On the robot's canopy stands a low sheet-steel tower with the roof cap and camera above it. Design the plate between tower and cap.

Sizes are in mm, x from the middle and y from the bow:
- The tower's walls end level at a height of 978. The front wall is at y = 783, out to x = ±196; the side walls run back to x = ±320 at y = 1080. These are the inside faces of 2 mm sheet.
- Behind them the sloping hood, also 2 mm thick, rises at 21° until its underside is at the same height at y = 1090.
- The cap's foot runs through (±194, 786), (±284, 1003) and (±284, 1180).
- Camera, plinth and cap load the plate with about 11 kg; allow 5 g.
- Four camera nuts on a 156 mm circle round y = 965, a beacon's nut at (130, 1085) and all the cables must be reached from below.

Quantity: 60 a year.

The plate is a ledge: it ties the tower's walls together and gives the cap's foot something to be welded to. I cut it flat from 2 mm DC01, weld it in and coat it with the canopy.

Its outline follows the walls and ends at y = 1084. There the rising hood has come up to the plate's underside, so it can go no further.

The opening is the part I can choose. It is 320 × 210 with 30 mm corners, centred at y = 955. The camera's nuts lie 55 mm from its axis in both x and y, well inside, and a hand fits through beside them. The beacon's nut is behind the opening, but can be passed up through it and back under the cap. Left square from the cut, the opening's edges would nick hands and cables, so both are brushed to a 0.3 mm break before the plate is welded in.

What is left is 67 mm of ledge at the front and 24 at the rear. The load, 11 × 9.81 × 5 = 540 N, comes down through the cap's rim close to the walls, so the ledge hardly bends.

The part in build123d (millimetres):

```python
"""Tower top. z = 0 is its underside, at a height of 978."""

from build123d import *

SKIN = 2
TOWER_FRONT, TOWER_HALF, TOWER_TAIL = 783, 196, (320, 1080)
CAMERA_Y = 965
EDGE_BREAK = 0.3  # brushed onto the opening before welding, for hands and cables


def both_sides(half):
    """A whole outline from its half at +x."""
    return [*half, *[(-p[0], *p[1:]) for p in map(tuple, reversed(half))]]


with BuildPart() as top:
    with BuildSketch():
        Polygon(*both_sides([(TOWER_HALF, TOWER_FRONT), TOWER_TAIL, (TOWER_TAIL[0], TOWER_TAIL[1] + 4)]), align=None)
        with Locations((0, CAMERA_Y - 10)):
            RectangleRounded(320, 210, 30, mode=Mode.SUBTRACT)
    extrude(amount=SKIN)
    chamfer([edge for face in top.faces().filter_by(Axis.Z) for wire in face.inner_wires() for edge in wire.edges()], EDGE_BREAK)

result = top.part
```
